On a travelling bridge a drag chain must lie in a tray, so that it neither wanders nor sags.

Lengths run to the right from the first support:
- Supports at 0, 450 and 1,345 mm, each 50.8 mm wide, with two M6 rivet nuts 70 mm apart across the tray.
- Chain: 112 mm wide, 46 mm high. It rests on its two sides, each 8 mm wide; the crossbars between them lie 5 mm higher. Its fixed end is screwed down at 0. With the stand in its home position the lower run ends at 1,510 mm, and the loop moves up to 180 mm further right.
- A moving bracket passes alongside, 80 mm from the tray's centreline.
- Cables enter from the left.
- Light load, dry hall, 20 a year.

A folded channel guides the chain and stiffens itself over the 895 mm span. I cut it from 2.66 mm DC01 sheet and fold up two walls, 40 mm high.

The width follows from the bends. Outside it is 128 mm, inside 122.7 mm. With an inside radius of 5 mm the flat floor is 112.7 mm, so the 112 mm chain lies flat and does not climb the corners. The nearer wall stays 16 mm clear of the passing bracket.

The tray is 1,675 mm long. It starts 120 mm before the first support, to take the cables in, and ends at 1,555 mm. At the far right the last 135 mm of the chain's run hang free, which a light chain can bear. Six 6.6 mm holes match the rivet nuts. The two at the first support also take the chain's end. The other four take button head screws, whose 3.3 mm heads stay 1.7 mm below the chain's crossbars; ordinary 6 mm cap heads would lift it.

CAD program (CadQuery, mm):

```python
"""Cross tray, built along z from its left end, with y up; the first support's middle is at z = 120.

BEARER_X and CROSS_TRAY_X count from the machine's zero, 785 mm to the right of the first support.
"""

import cadquery as cq

T3 = 2.66
CLEAR = {4: 4.5, 5: 5.5, 6: 6.6, 8: 9, 10: 11, 12: 13.5, 16: 18}
CHAIN_HOLES = 70
TRAY_W, TRAY_H, TRAY_BEND = 128, 40, 5
BEARER_X = (-785, -335, 560)
CROSS_TRAY_X = (-905, 770)
BOTH = (-1, 1)


def channel(w, h, length, radius):
    """A bar along z that stands on y = 0, with its two lower edges rounded."""
    return (
        cq.Workplane("XY")
        .box(w, h, length, centered=(True, False, False))
        .edges("|Z and <Y")
        .fillet(radius)
    )


length = CROSS_TRAY_X[1] - CROSS_TRAY_X[0]
inside = channel(TRAY_W - 2 * T3, TRAY_H, length, TRAY_BEND).translate((0, T3, 0))
tray = channel(TRAY_W, TRAY_H, length, TRAY_BEND + T3).cut(inside)

spots = [(i * CHAIN_HOLES / 2, x - CROSS_TRAY_X[0]) for x in BEARER_X for i in BOTH]
holes = cq.Workplane("XZ").pushPoints(spots).circle(CLEAR[6] / 2).extrude(-T3)

result = tray.cut(holes)
```
